- Foot under a 25 mm round rail of a camera track that is laid on indoor floors. Datum: the floor, straight below the rail's centre.
- Rail centre 42.5 mm up. An M5 screw with an 11.8 mm flange comes from below into the rail, at 1.2 N m. A nut head 7.9 mm across stands 0.6 mm proud under the rail.
- At a joint, two feet are drawn together by a level M5 bolt along the rail, 14 mm up and 19 mm to one side, with 11.8 mm flanges and 1.2 N m. A 1.5 mm steel sheet is clamped between them; the joint's middle is 14.25 mm from the datum.
- That sheet also lies on top of the foot, 24 mm up, and locates by a 14.6 mm hole round the rail's support.
- Load: 800 N from a person treading on the rail, up to 18 mm to the side of the datum.
- 14,400 a year, all alike.

At 14,400 a year a mould pays, and glass-filled nylon carries both the heel and the bolts. The base is 50 mm long across the rail, so a load 18 mm off centre still falls inside it.

The block is hollow from below, with 2.5 mm walls and two 1.6 mm ribs. The foot screw bears under the solid saddle, about 8 mm thick. At 1.2 N m it pulls with some 1,200 N, which is 14 MPa under its flange. The level bolt's flange lies over a rib and the end wall, so these take the squeeze and the side wall doesn't cave in.

The short ends have 1° of draft. The long sides have none: over 24 mm, draft would open a wedge of 0.4 mm on each face of a bolted joint. Two slides form those sides and the cross hole. The saddle is 14 mm across, a loose fit in the sheet's hole, and is recessed for the nut's head.

The part in CadQuery (millimetres):

```python
"""Foot block. Its long sides are square, as they are bolted to the next block; slides form them."""

import math
import cadquery as cq

CLEAR = {3: 3.4, 4: 4.5, 5: 5.5, 6: 6.6, 8: 9}
RAIL_D, RAIL_Z = 25, 42.5
RIVET_HEAD = 0.6
RIVET_ROOM = 8.4
BLOCK_L, BLOCK_W, BLOCK_H, BLOCK_EDGE = 50, 27, 24, 2
BLOCK_WALL, BLOCK_RIB, BLOCK_RIB_X, DRAFT = 2.5, 1.6, 15, 1
SADDLE_D, SADDLE_TOP = 14, 32
TIE_BOLT_X, TIE_BOLT_Z = 19, 14  # head and nut bear over a rib and the end wall


def block_hollow():
    """The room inside a foot block: three cells between ribs."""
    cells = (
        cq.Sketch()
        .rect(BLOCK_L - 2 * BLOCK_WALL, BLOCK_W - 2 * BLOCK_WALL)
        .push([(-BLOCK_RIB_X, 0), (BLOCK_RIB_X, 0)])
        .rect(BLOCK_RIB, BLOCK_W, mode="s")
        .reset()
        .vertices()
        .fillet(1.2)
        .reset()
    )
    return (
        cq.Workplane("XY")
        .placeSketch(cells)
        .extrude(BLOCK_H - BLOCK_WALL, taper=DRAFT)
        .faces(">Z")
        .edges()
        .fillet(0.7)
    )


lean = BLOCK_H * math.tan(math.radians(DRAFT))
block = (
    cq.Workplane("XZ")
    .polyline([(-BLOCK_L / 2, 0), (BLOCK_L / 2, 0), (BLOCK_L / 2 - lean, BLOCK_H), (lean - BLOCK_L / 2, BLOCK_H)])
    .close()
    .extrude(BLOCK_W / 2, both=True)
    .faces(">Z")
    .edges()
    .fillet(BLOCK_EDGE)
)
block = block.union(
    cq.Workplane("XY", origin=(0, 0, BLOCK_H))
    .circle(SADDLE_D / 2)
    .extrude(SADDLE_TOP - BLOCK_H, taper=DRAFT)
)
saddle = cq.Workplane("XZ").center(0, RAIL_Z).circle(RAIL_D / 2).extrude(BLOCK_W, both=True)
rivet_room = (
    cq.Workplane("XY", origin=(0, 0, RAIL_Z - RAIL_D / 2 - RIVET_HEAD))
    .circle(RIVET_ROOM / 2)
    .extrude(BLOCK_H, taper=-DRAFT)
)  # room for the rivet nut's head
rivet_hole = cq.Workplane("XY").circle(CLEAR[5] / 2).extrude(2 * SADDLE_TOP, both=True)
tie_hole = (
    cq.Workplane("XZ")
    .center(TIE_BOLT_X, TIE_BOLT_Z)
    .circle(CLEAR[5] / 2)
    .extrude(BLOCK_W, both=True)
)

result = block.cut(saddle).cut(rivet_room).cut(block_hollow()).cut(rivet_hole).cut(tie_hole)
```
